A high-voltage transformer, 15 kV at its peak, is potted under vacuum in this open vessel and stays in it for life, in a bench generator that is carried by hand; the windings may reach 110 °C, and 500 are needed a year. From the centre of its footprint on the chassis, the 1.27 kg ferrite core has two yokes at y = 42 to 68 mm on either side, with flat undersides 25 mm high from x = -35 to 35, and two windings, 62 mm across and 82.4 long, lie along y at x = ±35 with their axes 40 mm high. The resin is filled to 79 mm, the chassis offers M4 threads on 100 x 168 mm, and its other parts leave a space of 152 x 186 mm.

The case must hold liquid resin round the core, hold the core up meanwhile, and then insulate and carry it. I mould it in PBT with 30% glass, grade V0: it stands 110 °C, insulates, and doesn't feed a fire.

Inside it measures 144 x 150 mm at the rim, which leaves at least 5 mm for resin beside the windings and 6 mm below them. At 84 mm high, the rim stands 5 mm above the resin, as room for froth under vacuum. Outside and inside lean 0.5° and 1° for release, so the wall grows from 1.8 mm at the rim to 3.9 mm at the floor.

Four thin ribs, 22 mm high on the 3 mm floor, carry the yokes and let resin flow between them.

The floor runs out into two ears, 180 mm over all. A 9 mm washer on the M4 screw clears the wall by 2 mm, so a 1.5 mm radius fits at the ear's root. The mould parts at the ears' top and is gated at a free edge, which keeps the seating face flat.

The model, in CadQuery:

```python
"""Transformer case."""

import cadquery as cq

DRAFT = 0.5
CORNER_R = 0.6
CASE_IN, CASE_H, CASE_WALL, CASE_RIM, CASE_CORNER, CASE_EAR, CASE_HOLES = (144, 150), 84, 3, 1.8, 5, (120, 180), (100, 168)
SADDLE = (2.4, 20)
SADDLE_PITCH = (40, 110)
CORE_LEG = 30
CORE_Z = 40
CLEAR = {3: 3.4, 4: 4.5, 5: 5.5}


def drafted(size, at, height, angle=DRAFT, radius=0):
    """A block that narrows downwards from its top, whose middle is given."""
    top = cq.Sketch().rect(*size)
    if radius:
        top = top.vertices().fillet(radius).reset()
    plane = cq.Plane(origin=at, xDir=(1, 0, 0), normal=(0, 0, -1))
    return cq.Workplane(plane).placeSketch(top).extrude(height, taper=angle)


def case_room():
    ribs = (  # ribs that carry the yokes
        cq.Workplane("XY", origin=(0, 0, CASE_WALL))
        .rarray(*SADDLE_PITCH, 2, 2)
        .rect(*SADDLE)
        .extrude(CORE_Z - CORE_LEG / 2 - CASE_WALL, taper=2 * DRAFT)
    )
    return (
        drafted(CASE_IN, (0, 0, CASE_H), CASE_H - CASE_WALL, 2 * DRAFT, CASE_CORNER)
        .cut(ribs)
        .faces("<Z")
        .edges()
        .fillet(2 * CORNER_R)
    )


ears = (
    cq.Workplane("XY")
    .box(*CASE_EAR, CASE_WALL, centered=(True, True, False))
    .edges("|Z")
    .fillet(2 * CASE_WALL)
)
holes = (
    cq.Workplane("XY")
    .rarray(*CASE_HOLES, 2, 2)
    .circle(CLEAR[4] / 2)
    .extrude(CASE_WALL)
)

root_y = CASE_IN[1] / 2 + CASE_RIM + 2  # just outside the walls
case = (
    drafted([v + 2 * CASE_RIM for v in CASE_IN], (0, 0, CASE_H), CASE_H, -DRAFT, CASE_CORNER + CASE_RIM)
    .union(ears)
    .edges(cq.selectors.BoxSelector((-1, -root_y, CASE_WALL - 0.1), (1, root_y, CASE_WALL + 0.1)))
    .fillet(CASE_WALL / 2)  # the ears' roots
    .cut(case_room())
    .cut(holes)
)

result = case
```
